The third reduction of a small motor gearbox ends in this free-running gear, which carries 0.031 N m at stall and turns at about 580 rpm on a fixed 1.5 mm steel pin. With heights from the housing's parting plane, it is driven by a 10-tooth nylon pinion 7.75 mm away, between 0.7 and 3.7, whose own wheel lies below 0.7, and it drives a 26-tooth acetal wheel 8.75 mm away, between 4.2 and 7.3, whose shaft below is 5.7 mm thick; all teeth are module 0.5, with pinions shifted out and wheels in by 0.4 module. Bosses limit it at 1.4 and 7.5, grease is put in once for life, and the yearly need is 80,000.

Centre distances settle the counts: 2 × 7.75 / 0.5 − 10 = 21 teeth on the wheel and 2 × 8.75 / 0.5 − 26 = 9 on the pinion.

At stall the small pinion is the hard-worked end. Its teeth carry 0.031 / 0.00225 = 14 N over 3.1 mm of face, about 30 MPa with a form factor of 0.3. Acetal stands that, and it also suits the nylon driver. Against the acetal output wheel it relies on grease and low speed.

The wheel is 2 mm thick, from 1.5 to 3.5, and 11.1 mm across, which leaves nearly 0.4 mm to the output shaft. The pinion goes on up to 7.4, so it overlaps its partner at both faces.

It is injection moulded in one piece. The web is sunk 0.6 mm from below, where the gate's stub stays clear of the wheel that passes underneath. The bore has 0.05 mm of play on the pin and a small lead-in for assembly.

CAD program (build123d, mm):

```python
"""Second gear."""

import math
from build123d import *

GEAR_PLAY = 0.05
PIN_LEAD_IN = 0.2
MODULE, PRESSURE_ANGLE, BACKLASH = 0.5, 20, 0.1
SHIFT, PINION_ADDENDUM, DEDENDUM = 0.4, 0.9, 1.25  # pinions are shifted out and their wheels in
PINION_ROOT_R, WHEEL_ROOT_R = 0.15, 0.28
Z_SECOND = 21
Z_SECOND_PINION = 9
SECOND_LEVELS = (1.5, 3.5, 7.4)
WEB_RADII, WEB_SINK = (1.6, 3.7), 0.6  # each stepped wheel's web is sunk from below
GATE_D, GATE_STUB = 0.8, 0.5  # the most that its pin gate leaves there, clear of the next wheel's teeth
PIN_D = 1.5
UP = (Align.CENTER, Align.CENTER, Align.MIN)
DOWN = (Align.CENTER, Align.CENTER, Align.MAX)


def polar(radius, angle):
    return Vector(radius, 0).rotate(Axis.Z, angle)


def involute_outline(teeth, shift, addendum, root_r, thinning):
    """Involute teeth with rounded roots, one of them centred on +x."""
    alpha, pitch = math.radians(PRESSURE_ANGLE), MODULE * teeth / 2
    base, tip, root = pitch * math.cos(alpha), pitch + MODULE * (shift + addendum), pitch + MODULE * (shift - DEDENDUM)
    thickness = MODULE * (math.pi / 2 + 2 * shift * math.tan(alpha)) - thinning

    def half_angle(radius):
        roll = math.acos(min(1, base / radius))
        return math.degrees(thickness / (2 * pitch) + math.tan(alpha) - alpha - math.tan(roll) + roll)

    radii = [base + (tip - base) * f for f in (0, 0.15, 0.4, 0.7, 1)]
    with BuildLine(mode=Mode.PRIVATE) as tooth:
        for side in (-1, 1):
            Spline(*[polar(r, side * half_angle(r)) for r in radii])
            Line(polar(root, side * half_angle(root)), polar(base, side * half_angle(base)))
        RadiusArc(polar(tip, -half_angle(tip)), polar(tip, half_angle(tip)), -tip)
        RadiusArc(polar(root, half_angle(root)), polar(root, 360 / teeth - half_angle(root)), -root)
    outline = Face(Wire([edge.rotate(Axis.Z, k * 360 / teeth) for k in range(teeth) for edge in tooth.edges()]))
    return outline.fillet_2d(root_r, [v for v in outline.vertices() if Vector(v).length < root + 0.01])


def toothed(teeth, z0, z1, pinion, thinning=BACKLASH / 2):
    outline = involute_outline(teeth, *((SHIFT, PINION_ADDENDUM, PINION_ROOT_R) if pinion else (-SHIFT, 1, WHEEL_ROOT_R)), thinning)
    return Solid.extrude(Pos(0, 0, z0) * outline, (0, 0, z1 - z0))


wheel = toothed(Z_SECOND, *SECOND_LEVELS[:2], False)
pinion_teeth = Z_SECOND_PINION
levels = SECOND_LEVELS

bore, (hub, rim), under = (PIN_D + GEAR_PLAY) / 2, WEB_RADII, levels[0]
with BuildPart(mode=Mode.PRIVATE) as gear:
    add(wheel)
    add(toothed(pinion_teeth, levels[1], levels[2], True))
    with BuildSketch(Plane.XZ) as web:
        Polygon((hub, under), (rim, under), (rim - 0.2, under + WEB_SINK), (hub + 0.2, under + WEB_SINK), align=None)
        fillet(web.vertices().group_by(Axis.Y)[-1], 0.2)
    revolve(axis=Axis.Z, mode=Mode.SUBTRACT)
    with Locations(((hub + rim) / 2, 0, under + WEB_SINK)):
        Cylinder(GATE_D / 2, GATE_STUB, align=DOWN)
    with Locations((0, 0, under)):
        Cylinder(bore, levels[2] - under, align=UP, mode=Mode.SUBTRACT)
        Cone(bore + PIN_LEAD_IN, bore, PIN_LEAD_IN, align=UP, mode=Mode.SUBTRACT)

result = gear.part
```
